A deep wheel hub that sets a crawler's tyre far out from its narrow chassis, for a wide stance in large sewers. z runs outward from the chassis middle.

- Axle: flat end face at z = 42.2, a 9 mm pilot to z = 44, an M6 thread, and two 3 mm drive pins at 7 mm radius, standing out 1.8 mm.
- The chassis side lies at z = 31.5. A fixed 44 mm boss round the axle stands out of it and ends at z = 41.7. Its felt ring, 30 to 38 mm across, rubs on the hub.
- Tyre core: 59.1 mm bore, z = 88.5 to 111.2. A clamp ring seats at z = 113, with four M3 screws on a 50 mm circle.
- A bonded liner closes the inside: 31 mm across at z = 47.5 to 50, 44 mm at z = 108 to 113.
- A 62 mm wheel turns 63 mm from this axis. It lies between z = 33.5 and 49.4, its screw head included.
- Load: 61 N at z = 92, and 5.8 N m.
- Weight helps grip. 600 a year.

Weight is welcome here, so I turn the hub from stainless 303 bar: about 96 cm³, or 0.77 kg. It stands up to grit without a coating.

The neighbouring wheel reaches to 32 mm from this axis. A 56 mm barrel leaves it 4 mm. The inner end is recessed to 46 mm, so it turns round the fixed boss with 1 mm to spare, and its flat floor is both the axle seat and the track for the felt. The web there is 5.3 mm thick. At 5.8 N m each drive pin pushes with 5.8/0.014 = 414 N, or 92 MPa over the 1.5 mm below its end chamfer.

Beyond the web I bore the barrel out to 44 mm, which leaves a 6 mm wall; the liner keeps sewage out of that hollow. The barrel flares to a 76 mm rim that backs the tyre core, then steps down to its 59 mm seat. Four M3 threads in the end face take the clamp ring.

CAD program (CadQuery, mm):

```python
"""Hub."""

import math
import cadquery as cq

PITCH = {1.6: 0.35, 2: 0.4, 2.5: 0.45, 3: 0.5, 4: 0.7, 5: 0.8, 6: 1, 10: 1}  # M10 x 1 is a fine thread
CLEAR = {1.6: 1.8, 2: 2.2, 2.5: 2.7, 3: 3.2, 4: 4.5, 5: 5.5, 6: 6.6}
POINT = math.tan(math.radians(20))  # of a 140 degree drill
LEAD = 0.4  # lead-in chamfers
BOSS_D = 44
WHEEL_SEAT = 42.2
PILOT_D = 9
PIN_D = 3
LOCKING_R = 7
HUB_D = 56
HUB_FROM = 33.5
HUB_WEB = 47.5
RIM_D = 76
RIM_AT = 88.5
TYRE_SEAT_D = 59
WHEEL_FACE = 116
RING_T = 3
RING_CIRCLE = 50
HUB_HOLLOW = 44
HOLLOW_FROM = 50
HUB_LINER_D = 31
SMALL_WEB = 44.5


def revolved(points):
    return cq.Workplane("XZ").polyline(points).close().revolve(360, (0, 0, 0), (0, 1, 0))


def tap(body, places, m, depth):
    """A blind thread, drilled two pitches deeper."""
    core, deep = m - PITCH[m], depth + 2 * PITCH[m]
    cutter = revolved([(0, 0), (m / 2, 0), (m / 2, -depth), (core / 2, -depth), (core / 2, -deep), (0, -deep - POINT * core / 2)])
    for place in places:
        body = body.cut(cutter.translate(place))
    return body


def hub_seat():
    """The hub's inner end: room for the bearing boss, the face that seats on the axle, and the pilot bore."""
    pilot, recess = PILOT_D / 2, BOSS_D / 2 + 1
    return [(pilot, WHEEL_SEAT + 0.3), (pilot + 0.3, WHEEL_SEAT), (recess, WHEEL_SEAT), (recess, HUB_FROM + LEAD), (recess + LEAD, HUB_FROM)]


def locking_pin_holes():
    return (
        cq.Workplane("XY", origin=(0, 0, WHEEL_SEAT))
        .pushPoints([(0, -LOCKING_R), (0, LOCKING_R)])
        .circle((PIN_D + 0.1) / 2)
        .extrude(SMALL_WEB - WHEEL_SEAT)
    )


def ring_screws():
    c = RING_CIRCLE / 2
    return [(c, 0), (0, c), (-c, 0), (0, -c)]


r, rim, tyre, hollow, liner, ring, screw = HUB_D / 2, RIM_D / 2, TYRE_SEAT_D / 2, HUB_HOLLOW / 2, HUB_LINER_D / 2, WHEEL_FACE - RING_T, CLEAR[6] / 2
hub = revolved([
    *hub_seat(), (r - 0.5, HUB_FROM), (r, HUB_FROM + 0.5), (r, RIM_AT - 5.5), (rim, RIM_AT - 1), (rim, RIM_AT), (tyre, RIM_AT), (tyre, ring - 1), (tyre - 1, ring),
    (hollow + LEAD, ring), (hollow, ring - LEAD), (hollow, HOLLOW_FROM), (liner + LEAD, HOLLOW_FROM), (liner, HOLLOW_FROM - LEAD), (liner, HUB_WEB),
    (screw, HUB_WEB), (screw, SMALL_WEB), (PILOT_D / 2, SMALL_WEB),
])
hub = hub.cut(locking_pin_holes())
hub = tap(hub, [(x, y, ring) for x, y in ring_screws()], 3, 6)

result = hub
```
